Where a motor's power cable enters, it needs a cover that also holds the cable. Heights run from the rear cap's flat top, y rearward from the seam between stator and cap.

- Four M3 screws with 5.5 mm heads: x ±13.5, y 3.5 and 13.5 mm.
- A rubber gasket lies under the rim and should end 1.2 mm thick.
- The 7.5 mm cable leaves forward, 6.3 mm up. Its moulded rubber bush has a neck of 5.2 mm radius from y −3 to 6, and a collar 16 mm wide, up to a height of 11.9 mm, from y −1 to 4.
- Cores turn down into the cap at y 12.5 mm, in a grommet with a 10 mm lip.
- The cap ends at y 21 mm.
- The cable may be pulled or pushed with 150 N.
- Live parts at 310 V; 5,000 a year.

The hood holds a cable over live cores, so it is moulded in flame-retardant glass-filled nylon. It parts at the rim, and one core forms the inside.

The bush's collar lies in a pocket. A pull presses it on the 2 mm front wall, a push on a 1.8 mm rib behind it. At 150 N the collar bears on about 80 mm², under 2 MPa. The arch through wall and rib has a radius of 4.9 mm, so it squeezes the neck by 0.3 mm and closes round the cable.

Under each screw a foot reaches 1.2 mm below the rim and stands on the cap. The screws therefore clamp plastic on metal, and the gasket's thickness doesn't depend on how hard they are tightened.

The roof is 14 mm up, 2 mm thick over the collar's room. Screw heads sit in 6.4 mm recesses, open to the sides, where the hood slopes from 36 to 20 mm wide.

The part in CadQuery (millimetres):

```python
"""Power hood. Its rim lies on the gasket, and a foot under each screw stands on the cap (z = 0)."""

from math import radians, tan
import cadquery as cq

DRAFT_OUT = 1
M3_CLEAR = 3.4
HOOD_W, HOOD_TOP_W, HOOD_H, HOOD_FOOT = 36, 20, 14, 2.5
HOOD_FRONT, HOOD_TOP_REAR, HOOD_REAR = -3, 15.5, 20.5
HOOD_SCREW_X, HOOD_SCREW_Y, HOOD_RECESS, HOOD_SEAT = 13.5, (3.5, 13.5), 6.4, 3.5
HOOD_WALL, HOOD_ROOM_W, HOOD_RIB, FOOT_W = 2, 16.6, 1.8, 5.4
GASKET_H = 1.2
CABLE_H = 6.3
ARCH_R = 4.9
COLLAR_AT, COLLAR_L = HOOD_FRONT + HOOD_WALL, 5  # the pocket for the bush's collar, between the hood's front wall and its rib
RIB_END = COLLAR_AT + COLLAR_L + HOOD_RIB


def lean(depth, angle):
    return depth * tan(radians(angle))


HOOD_SCREWS = [(side * HOOD_SCREW_X, y) for y in HOOD_SCREW_Y for side in (-1, 1)]


def arch(r, foot, y):
    """A round-topped opening about the power cable, across the hood at y."""
    corners = [(-r - 0.15, foot), (r + 0.15, foot), (r, CABLE_H + r), (-r, CABLE_H + r)]
    opening = cq.Sketch().polygon(corners + corners[:1]).vertices(">Y").fillet(r - 0.1)
    return cq.Workplane("XZ", origin=(0, y, 0)).placeSketch(opening)


def hood_room():
    """The core under the hood: the pocket for the bush's collar, room for the cores behind the rib, and the arch that squeezes the bush in wall and rib."""
    side, high = HOOD_ROOM_W / 2, HOOD_H - HOOD_WALL
    room = arch(ARCH_R, GASKET_H, RIB_END + 1).extrude(RIB_END + 1 - HOOD_FRONT)
    for front, rear, top_rear in ((COLLAR_AT, COLLAR_AT + COLLAR_L, COLLAR_AT + COLLAR_L - 0.15), (RIB_END, HOOD_REAR - HOOD_WALL, HOOD_TOP_REAR - 1.2)):
        pocket = (
            cq.Workplane("XY", origin=(0, 0, GASKET_H))
            .polyline([(-side, front), (side, front), (side, rear), (-side, rear)])
            .close()
            .workplane(offset=high - GASKET_H)
            .polyline([(0.3 - side, front + 0.15), (side - 0.3, front + 0.15), (side - 0.3, top_rear), (0.3 - side, top_rear)])
            .close()
            .loft(ruled=True)
            .edges("not <Z")
            .fillet(0.6)
        )
        room = room.union(pocket)
    return room


def screw_bays(width, z):
    """A bay round each of the hood's screws, open to its side."""
    length = HOOD_W / 2
    centres = [(x + (length - width) / 2 * (1 if x > 0 else -1), y) for x, y in HOOD_SCREWS]
    return cq.Workplane("XY", origin=(0, 0, z)).pushPoints(centres).slot2D(length, width)


a, b, nose = HOOD_W / 2, HOOD_TOP_W / 2, lean(HOOD_H, DRAFT_OUT)
side = [(HOOD_FRONT, 0), (HOOD_REAR, 0), (HOOD_REAR, GASKET_H), (HOOD_REAR - 0.05, HOOD_FOOT), (HOOD_TOP_REAR, HOOD_H), (HOOD_FRONT + nose, HOOD_H), (HOOD_FRONT, GASKET_H)]
hood = (
    cq.Workplane("XZ")
    .polyline([(-a, GASKET_H), (a, GASKET_H), (a - 0.05, HOOD_FOOT), (b, HOOD_H), (-b, HOOD_H), (0.05 - a, HOOD_FOOT)])
    .close()
    .extrude(HOOD_W, both=True)
    .union(screw_bays(FOOT_W, 0).extrude(GASKET_H))
    .intersect(cq.Workplane("YZ").polyline(side).close().extrude(a, both=True))
    .edges(">Z")
    .fillet(0.8)
    .cut(screw_bays(HOOD_RECESS, HOOD_SEAT).extrude(HOOD_H, taper=-0.6))
    .cut(hood_room())
    .cut(cq.Workplane("XY").pushPoints(HOOD_SCREWS).circle(M3_CLEAR / 2).extrude(HOOD_H))
)

result = hood
```
